- This ring is what a robot's wrist half grips when it picks up a tool. Datum: mating face z = 0, ring toward −z.
- It sits flush in a 42.5 mm recess, 6 mm deep, with a 28 mm bore behind.
- A 21.2 mm boss enters it. Four 7 mm balls in the boss, centres at z −6.2, move from 6.95 to 9.0 mm off the axis and must then draw the ring against the boss's flange.
- The balls push outward with 896 N in all at low air pressure, 1,280 N at most. At least 1,000 N of axial pull is needed from the 896 N, friction left out.
- They must also catch the ring from 1 mm away.
- Two 3.98 mm pins, 33 mm circle, 4° and 182°, each press sideways with 803 N.
- From behind: four M3 screws reaching 5.3 mm in, 36 mm circle from −20°; a 3 mm dowel 16.5 mm out at 270°.
- M4 screw heads pass at 45° on a 44.5 mm circle.
- Dry, greased. 800 a year.

Each ball presses on a point with up to 320 N / cos 50° = 500 N, so the seat must be very hard. 16MnCr5 can be turned, drilled and tapped soft, then case-hardened and ground on seat, rim, faces and pin holes.

The seat is a cone at 50° to the axis. It turns 896 N outward into 896 × tan 50° = 1,070 N of pull; at 45° it would be 896 N, too little. The balls rest on the cone about 0.4 mm past its rounded edge. When the ring starts 1 mm away they first ride over the cone's inner edge, which is rounded to 0.6 mm so that they don't cut it.

The 21.4 mm bore clears the boss by 0.1 mm all round and leaves location to the pins. Their 4 mm holes have 0.4 mm leads. The rim is 42.47 mm, for a close fit in the recess, and is scalloped where the M4 heads pass.

The model, in CadQuery:

```python
"""Lock ring."""

import cadquery as cq
from math import cos, radians, sin, tan

EDGE = 0.3  # edge break and lead-in
MOUNT_PCD, MOUNT_ANGLE = 44.5, 45
TOOL_BOLT_CB = 7.5
PILOT_PLAY = 0.03
INNER_PCD = 33  # locating pins and dowel
DOWEL_D = 3
DOWEL_PLAY = 0.02
CAGE_SCREW_ANGLE = 20
BALL_D = 7
BALL_Z = 6.2
BALL_LOCKED = 9
PIN_ANGLES = (-2, 176)  # 2 degrees off opposite, so that a tool plate turned half round stops 6 mm short of the face
PIN_D = 4
RING_D, RING_T, RING_BORE, RING_LEAD = 42.5, 6, 21.4, 0.4
SEAT_ANGLE, SEAT_EDGE_R = 50, 0.6  # the balls lift the tool over the rounded edge and lock 0.7 mm up the cone
SEAT_R, SEAT_Z = BALL_LOCKED + BALL_D / 2 * cos(radians(SEAT_ANGLE)), BALL_D / 2 * sin(radians(SEAT_ANGLE)) - BALL_Z
SEAT_TOP = SEAT_Z + (SEAT_R - RING_BORE / 2) / tan(radians(SEAT_ANGLE))
SEAT_END_R = SEAT_R + (RING_T + SEAT_Z) * tan(radians(SEAT_ANGLE))
RING_SCREW_PCD, RING_SCREW_M, RING_DOWEL_CSK = 36, 3, 4


def polar(d, angle):
    return d / 2 * cos(radians(angle)), d / 2 * sin(radians(angle))


def circle_of(d, first, count=4):
    return [polar(d, first + k * 360 / count) for k in range(count)]


MOUNTS = circle_of(MOUNT_PCD, MOUNT_ANGLE)
RING_SCREWS = circle_of(RING_SCREW_PCD, -CAGE_SCREW_ANGLE)
PIN_HOLES = [polar(INNER_PCD, 180 - a) for a in PIN_ANGLES]
DOWEL = (0, -INNER_PCD / 2)

rim, bore = (RING_D - PILOT_PLAY) / 2, RING_BORE / 2
section = [(bore + RING_LEAD, 0), (rim, 0), (rim, EDGE - RING_T), (rim - EDGE, -RING_T), (SEAT_END_R, -RING_T), (bore, SEAT_TOP), (bore, -RING_LEAD)]

ring = (
    cq.Workplane("XZ")
    .polyline(section)
    .close()
    .revolve(360, (0, 0), (0, 1))
    .edges(cq.selectors.NearestToPointSelector((0, 0, SEAT_TOP)))
    .fillet(SEAT_EDGE_R)
)
ring = (
    ring.copyWorkplane(cq.Workplane("XY"))
    .pushPoints(MOUNTS)
    .hole(TOOL_BOLT_CB)
    .pushPoints(RING_SCREWS)
    .hole(RING_SCREW_M)
    .pushPoints(PIN_HOLES)
    .cskHole(PIN_D, PIN_D + 2 * RING_LEAD, 90)
    .pushPoints([DOWEL])
    .cskHole(DOWEL_D + DOWEL_PLAY, RING_DOWEL_CSK, 90)
)

result = ring
```
